Inside the instrument housing of a vacuum lifter, a manifold and a vacuum valve need a mount that bridges an open steel channel. Take as datum the middle of the channel's front edge, at the mount's lower end. The channel walls are 120 mm apart inside; M3 countersunk screws come through each, 11 mm behind the edge, at heights of 31 and 61 mm. M6 weld nuts stand 5 mm inward from both walls, also 11 mm behind the edge, at heights of 11 and 112 mm. Behind the mount swings an air cylinder, whose front comes up to 16 mm before the edge at the datum's height and stays 4 mm behind it 140 mm higher. The manifold takes two M4 screws 68 mm apart. The valve above it takes two more, 50 mm apart and offset 10.5 mm in height. Two 4 mm tubes leave the valve's far end and pass behind the mount. It carries about half a kilogram in damp air; 200 a year.

The mount is one piece of 2 mm S235, laser-cut, folded and zinc plated. Two flanges, 50 mm high and 34 mm deep, fit between the channel walls with their outer faces 120 mm apart. Their holes are cut for M3 clinch nuts, so the screws go in from outside and nobody has to hold a nut beside the cylinder.

The web leans back 8 degrees. The cylinder's front leans the same way, so the web keeps clear of it along its whole 142 mm without standing far forward at the top.

Four 5.4 mm holes take M4 clinch nuts for manifold and valve, which are then fitted from the front. Above the flanges the far edge steps in from 53 to 36 mm off the middle, and the two thin tubes pass to the back through that gap. Free corners have a 4 mm radius.

The model, in CadQuery:

```python
"""Panel. Bridges the column in front of the cylinder; carries manifold and vacuum valve.

The origin is the middle of the web's lower edge, on its front face, 21 mm before the brief's datum; x points back.
The web is drawn upright and leans back only when fitted. PANEL_FOOT and PANEL_SCREWS are places in the whole lifter,
where the brief's datum is (-45, 0, 305).
"""

import cadquery as cq

COL_W = 126
COL_T = 3
COL_SIDE = COL_W / 2
COL_IN = COL_SIDE - COL_T
SCREW_X = -34
PANEL_T, PANEL_FOOT, PANEL_LEAN, PANEL_L = 2, (-66, 0, 305), 8, 142  # it leans with the cylinder
PANEL_FLANGE, PANEL_HALF, PANEL_NECK = (24, 74, 34), 53, (36, 90)  # from, to, depth; its far edge steps in for the pilot tubes
PANEL_SCREWS = [(SCREW_X, z) for z in (336, 366)]
MANIFOLD_AT = (0, 8)
MANIFOLD_SCREWS = [(-34, 27), (34, 27)]
VACUUM_AT = (-12, 102)
VACUUM_SCREWS = [(-16, 7), (34, 17.5)]
CLINCH = {3: (4.2, 6.3, 1.5), 4: (5.4, 7.9, 2)}  # self-clinching nuts: hole, body, height


def panel_nuts():
    """Where the screws of manifold and vacuum valve pass the panel."""
    return [(y0 + y, z0 + z) for (y0, z0), screws in ((MANIFOLD_AT, MANIFOLD_SCREWS), (VACUUM_AT, VACUUM_SCREWS)) for y, z in screws]


PANEL = cq.Location(PANEL_FOOT, (0, 1, 0), PANEL_LEAN)


def point(place, x=0, y=0, z=0):
    return (place * cq.Location((x, y, z))).toTuple()[0]


t, (low, high, deep), half, (neck, over) = PANEL_T, PANEL_FLANGE, PANEL_HALF, PANEL_NECK

inside = (
    cq.Workplane("XY", origin=(t, 0, low))
    .box(deep, 2 * (COL_IN - t), high - low, centered=(False, True, False))
    .edges("|Z and <X")
    .fillet(t)
)
flanges = (
    cq.Workplane("XY", origin=(0, 0, low))
    .box(deep, 2 * COL_IN, high - low, centered=(False, True, False))
    .edges("|Z and <X")
    .fillet(2 * t)
    .cut(inside)
    .edges("|Y and >X")
    .fillet(4)
)

web = (
    cq.Workplane("YZ")
    .polyline([(-half, 0), (half, 0), (half, high + 1), (neck, over), (neck, PANEL_L), (-half, PANEL_L)])
    .close()
    .extrude(t)
    .edges("|X")
    .filter(lambda e: not low < e.Center().z < over - 1)
    .fillet(4)
)

nut_holes = cq.Workplane("YZ").pushPoints(panel_nuts()).circle(CLINCH[4][0] / 2).extrude(t)

screws = [point(PANEL.inverse, x, 0, z) for x, z in PANEL_SCREWS]
screw_holes = (
    cq.Workplane("XZ")
    .pushPoints([(x, z) for x, _, z in screws])
    .circle(CLINCH[3][0] / 2)
    .extrude(COL_SIDE, both=True)
)

result = flanges.union(web).cut(nut_holes).cut(screw_holes)
```
